The flanges of a cable reel are open: each is a ring of round tube, held outside the drum by eight spokes. Design the spoke. Measure from the reel's axis, in the plane of the flange.

- It starts on the drum's outer surface, at 150 mm.
- It ends on the ring, a 20 mm tube whose centre line has a radius of 290 mm.
- Towards the coil it may not stand out past the ring; away from the coil, the drum ends 10 mm from the plane.
- The wound line pushes the flange outward. The estimated worst moment at the drum is 160 N m for each spoke.
- Line ends are tied round it, so no sharp edges along its length.
- Quantity: 3,200 a year.

Round tube suits the tied line, and 18 mm is 1 mm inside the ring on either side. With a 3 mm wall its section modulus is 460 mm³, so 160 N m gives 348 MPa. That needs S355, and still leaves almost no margin; a 2 mm wall would reach 440 MPa and yield. The moment is an estimate, so a loaded reel has to prove it.

The drum end is sawn square. On a 300 mm drum this leaves only 0.3 mm open at the sides, which the weld closes.

The other end is coped to a 10 mm radius, so that it wraps the ring and the weld has a long, close seam. The cope is straight, but the ring curves 0.14 mm towards the drum at the spoke's sides. The cope is therefore set back 0.15 mm, which only just clears the ring there. The blank is sawn to 134.5 mm, slightly less than the full cope would need, which blunts its two horns.

The part in OpenSCAD (millimetres):

```openscad
// Outer spoke. From the drum to the rim; z = 0 is the drum's surface, 150 mm from the reel's axis.

$fn = 96;

REEL_D = 600;
DRUM_D = 300;
RIM_D = 20;
SPOKE_D = 18;
SPOKE_WALL = 3;  // the coil presses the flanges apart, and bends the spokes at the drum
RIM_R = (REEL_D - RIM_D) / 2;
OUTER_SPOKE_REACH = RIM_R - DRUM_D / 2;
// a spoke's end and its cope, short of the rim's centre line
COPE_SHORT = 5.5;
COPE_PLAY = 0.15;
eps = 0.01;

module annulus(outer, bore) {
    difference() {
        circle(d = outer);
        if (bore > 0)
            circle(d = bore);
    }
}

module spoke() {
    difference() {
        linear_extrude(OUTER_SPOKE_REACH - COPE_SHORT)
            annulus(SPOKE_D, SPOKE_D - 2 * SPOKE_WALL);
        translate([0, 0, OUTER_SPOKE_REACH - COPE_PLAY])
            rotate([90, 0, 0])
                cylinder(d = RIM_D, h = SPOKE_D + 2 * eps, center = true);
    }
}

spoke();
```
